Two arms of a small drone carry their wires in a channel that is open below. Design the lid; it fits both arms, so we need 100,000 a year.

Datum: the arm's fold axis at x = y = 0, its underside at z = 0, x outward. The opening runs from x = 6 outward. It lies between y = −1.6 and 6.4, but up to x = 14 only to y = 1.2, widening to full width at x = 18.5. At the outer end it runs into a round motor cup of 8.15 mm radius about (83.5, 6.5), which another part closes. The arm's underside drops 2 mm between x = 70 and 76.5.

Bosses with 1.35 mm pilot holes stand at (26, 1.3) and (60, 1.3), faces at z = 2.4, for 1.7 mm screws with heads 1.4 mm high. Up to x = 68 the wires lie above z = 2.2, and beside the bosses above 2.9. Nothing may stand out below the arm. The lid only guards the wires, but it gets knocked outdoors.

The lid follows the opening with 0.1 mm of play along its sides, so it drops in without fitting. It is a 1 mm plate whose underside continues the arm's, including the 2 mm drop near the motor, so no edge catches. PA6-GF30 takes knocks at this thickness, and injection moulding gives the bent outline in one shot.

At each screw a 5.5 mm round pad rises to the boss face at z = 2.4. A 3.7 mm well from below leaves 1 mm of plastic under the head. The 1.4 mm head then ends level with the underside. The pads end 0.5 mm under the wires.

The outer end is cut to the motor cup's curve and stops at x = 77. Beyond it a three-cornered gap, 3.2 mm wide and 4.5 mm long, stays open between the cup and the channel's wall at y = −1.6. A lid that filled it would end in a thin point, which a knock snaps off. At the inner end the plate starts at x = 6.8, which leaves a small gap. It hides the gate's stub and lets a blade in to pry the lid off.

The model, in CadQuery:

```python
"""Channel cover A."""

import cadquery as cq

CLEAR_D = 2.0
WELL_D = 3.7
DIMPLE_D = 5.6
SEAT_X = 83.5
SEAT_Y = 6.5
SEAT_R = 9.2
SEAT_LOW = -2
BEAM_IN = SEAT_Y - SEAT_R
BEAM_OUT = 7.5
ARM_UNDER = [(-20, 0), (70, 0), (76.5, SEAT_LOW), (110, SEAT_LOW)]
ARM_WALL = 1.1
CHANNEL_SCREWS, CHANNEL_BOSS_Z, CHANNEL_COVER_X = [(26, 1.3), (60, 1.3)], 2.4, 6.8

# the channel's plan, less 0.1 of clearance all round
near, far = BEAM_IN + ARM_WALL + 0.1, BEAM_OUT - ARM_WALL - 0.1
plan = (
    cq.Workplane("XY")
    .polyline([(6.1, near), (SEAT_X - 2.1, near), (SEAT_X - 2.1, far), (18.5457, far), (14.0457, 1.1), (6.1, 1.1)])
    .close()
    .extrude(3, both=True)
    .edges("|Z and <X")
    .fillet(0.7)
    .edges(cq.selectors.NearestToPointSelector((18.5457, far, 0)))
    .fillet(0.9)
    .edges(cq.selectors.NearestToPointSelector((14.0457, 1.1, 0)))
    .fillet(1.1)
)

# a sheet 1 thick that follows the arm's underside
sheet = (
    cq.Workplane("XZ")
    .polyline(ARM_UNDER + [(x, z + 1) for x, z in reversed(ARM_UNDER)])
    .close()
    .extrude(30, both=True)
    .edges("|Y")
    .filter(lambda e: 60 < e.Center().x < 80)
    .fillet(7)
)

seat = cq.Workplane("XY").center(SEAT_X, SEAT_Y).circle(SEAT_R - ARM_WALL + 0.05).extrude(5, both=True)
end = cq.Workplane("XY").box(23, 15, 10, centered=False).translate((SEAT_X - 6.5, -5, -5))
# room for the gate's vestige, and for a pry bar
gate = cq.Workplane("XY").box(CHANNEL_COVER_X, 10, 3, centered=False).translate((0, -5, -1))

bosses = (
    cq.Workplane("XY", origin=(0, 0, 1))
    .pushPoints(CHANNEL_SCREWS)
    .circle((DIMPLE_D - 0.1) / 2)
    .extrude(CHANNEL_BOSS_Z - 1)
)
wells = cq.Workplane("XY").pushPoints(CHANNEL_SCREWS).circle(WELL_D / 2).extrude(CHANNEL_BOSS_Z - 1)
holes = cq.Workplane("XY").pushPoints(CHANNEL_SCREWS).circle(CLEAR_D / 2).extrude(3)

result = plan.intersect(sheet).cut(seat).cut(end).cut(gate).union(bosses).cut(wells).cut(holes)
```
